- An operator slides a machine's front door sideways with this, many times a shift, standing and often in gloves.
- Datum: the door's lower edge, 960 mm above the floor; heights go up.
- Two posts on the door at 125 and 945 mm. Their saddles will be cut to suit this part. Its axis lies 62 mm in front of the door.
- An M8 screw comes through each post and ends 6 mm beyond that axis.
- Lower end at 30 mm: a lock tongue of 3 mm sheet is screwed on there, M5, on the axis.
- Door height 1,332 mm.
- Load: 50 N to slide; 500 N if someone hauls on it between the posts.
- Dust, hand sweat; 60 a year.

People of any height should find the handle without looking, so it is one long upright bar, 1,012 mm, reaching from about 1 to 2 m above the floor. Round bar of 28 mm fills a gloved hand.

Pulled with 500 N midway between posts 820 mm apart, it sees 500 × 820 / 4 = 102 N m, which is 48 MPa, and bends under 3 mm. Aluminium 6061-T6 takes that easily and keeps the moving door light.

The M8 holes are drilled from the side and stop about 4 mm short of the front, so no screw shows. They give the screws 20 mm of thread. An M5 hole in the lower end takes the tongue.

The bar is sawn, chamfered, drilled and tapped, then powder coated black, which stands up to hands and dust. Left square, both ends would keep the saw's sharp edge, right where hands pass, so each has a 1 mm chamfer.

The part in build123d (millimetres):

```python
"""Door handle. Here z counts from the floor, 960 mm below the door's lower edge; the door lies toward +y."""

from functools import cache
from build123d import *

RIGHT = (1, 0, 0)
REAR = (0, 1, 0)
DOWN = (0, 0, -1)
UP = (0, 0, 1)
BOTH = (-1, 1)
CUT = Mode.SUBTRACT
ON_BASE = (Align.CENTER, Align.CENTER, Align.MIN)
Y0 = -690
SHEET = 2  # thickness of the door's sheet


def at(point, way=UP, x=None):
    """A place whose z runs along way."""
    return Plane(point, x or (REAR if way[0] in BOTH else RIGHT), way).location


def rod(starts, way, d, length, mode=Mode.ADD):
    """A cylinder from one point, or from each of a list of points."""
    with Locations(*[at(p, way) for p in (starts if isinstance(starts, list) else [starts])]):
        Cylinder(d / 2, length, align=ON_BASE, mode=mode)


def bores(holes):
    """Several holes at once, each (place, diameter, length) along the z of its place."""
    add([Solid.make_cylinder(d / 2, length, Plane(place)) for place, d, length in holes], mode=CUT)


def turned(profile, place=Location(), mode=Mode.ADD):
    """An outline of (radius, z), revolved about the z of place."""
    with BuildSketch(Plane(place * Plane.XZ.location), mode=Mode.PRIVATE) as half:
        Polygon(*profile, align=None)
    revolve(half.sketch, Axis(place), mode=mode)


PITCH = {4: 0.7, 5: 0.8, 6: 1, 8: 1.25, 10: 1.5, 12: 1.75, 16: 2}
CAP_HEAD = {4: (7, 3), 5: (8.5, 4), 6: (10, 5), 8: (13, 6), 10: (16, 8), 12: (18, 10), 16: (24, 14)}  # ISO 4762: diameter, key
BUTTON_HEAD = {4: (7.6, 2.5), 5: (9.5, 3), 6: (10.5, 4), 8: (14, 5)}  # ISO 7380


@cache
def make_screw(d, length, button):
    head, key = (BUTTON_HEAD if button else CAP_HEAD)[d]
    high = 0.55 * d if button else d
    crown = [(head / 2, 0.08 * d), (0.43 * head, 0.3 * d), (0.22 * head, high)] if button else [(head / 2, 0.9 * d), (head / 2 - 0.1 * d, d)]
    with BuildPart() as screw:
        turned([(0, -length), (0.4 * d, -length), (d / 2, 0.1 * d - length), (d / 2, 0), (head / 2, 0), *crown, (0, high)])
        with BuildSketch(Plane.XY.offset(high)):
            RegularPolygon(key / 2, 6, major_radius=False)
        extrude(amount=-0.55 * high, mode=CUT)
    return screw.part


class Screws:
    def __init__(self, d, length, grip, seats, sink=0, button=False, frame=Location()):
        self.d, self.length = d, length
        self.grip = grip  # from under the head to the tapped piece
        self.seats = seats  # under the heads, z pointing out
        self.sink = sink  # depth of the counterbore
        self.button, self.frame = button, frame

    def name(self):
        return f"{'ISO7380' if self.button else 'ISO4762'} M{self.d}x{self.length}"

    def piece(self):
        return f"{'Button' if self.button else 'Cap'} screw M{self.d}x{self.length}"

    def tapped(self):
        """The depth of its holes in the tapped piece."""
        return self.length - self.grip + 3 * PITCH[self.d]

    def placed(self, place):
        return Screws(self.d, self.length, self.grip, [place * seat for seat in self.seats], self.sink, self.button, self.frame)

    def copies(self):
        return [self.frame * seat * make_screw(self.d, self.length, self.button) for seat in self.seats]


def seats(way, xs, ys, zs):
    """Screw seats at every combination of the coordinates, each one number or several."""
    xs, ys, zs = (v if isinstance(v, (list, tuple)) else [v] for v in (xs, ys, zs))
    return [at((x, y, z), way) for x in xs for y in ys for z in zs]


def sheet_screws(places, grip=SHEET, d=5):
    """Button heads into tapped tube or sheet."""
    return Screws(d, next(n for n in (10, 16, 20, 30) if n >= grip + 1.2 * d), grip, places, button=True)


def tap(*patterns):
    bores([(seat * Pos(0, 0, -p.grip - p.tapped()), p.d, p.tapped()) for p in patterns for seat in p.seats])


REVEAL = 20
DOOR_Y = (Y0 + REVEAL + 2, -626)
HANDLE_X, HANDLE_Y, HANDLE_Z, HANDLE_D, HANDLE_POSTS = 134, -730, (990, 2002), 28, (1085, 1905)
POST_LONG = DOOR_Y[0] - HANDLE_Y  # to the handle's axis
HANDLE_SCREWS = Screws(8, 70, SHEET + POST_LONG - HANDLE_D / 2, seats(REAR, HANDLE_X, DOOR_Y[0] + SHEET, HANDLE_POSTS))
TONGUE_SCREWS = sheet_screws(seats(DOWN, HANDLE_X, HANDLE_Y, HANDLE_Z[0] - 3), 3)

with BuildPart() as handle:
    rod((HANDLE_X, HANDLE_Y, HANDLE_Z[0]), UP, HANDLE_D, HANDLE_Z[1] - HANDLE_Z[0])
    chamfer(handle.edges().filter_by(GeomType.CIRCLE), 1)  # hands pass over both ends
    tap(HANDLE_SCREWS, TONGUE_SCREWS)

result = handle.part
```
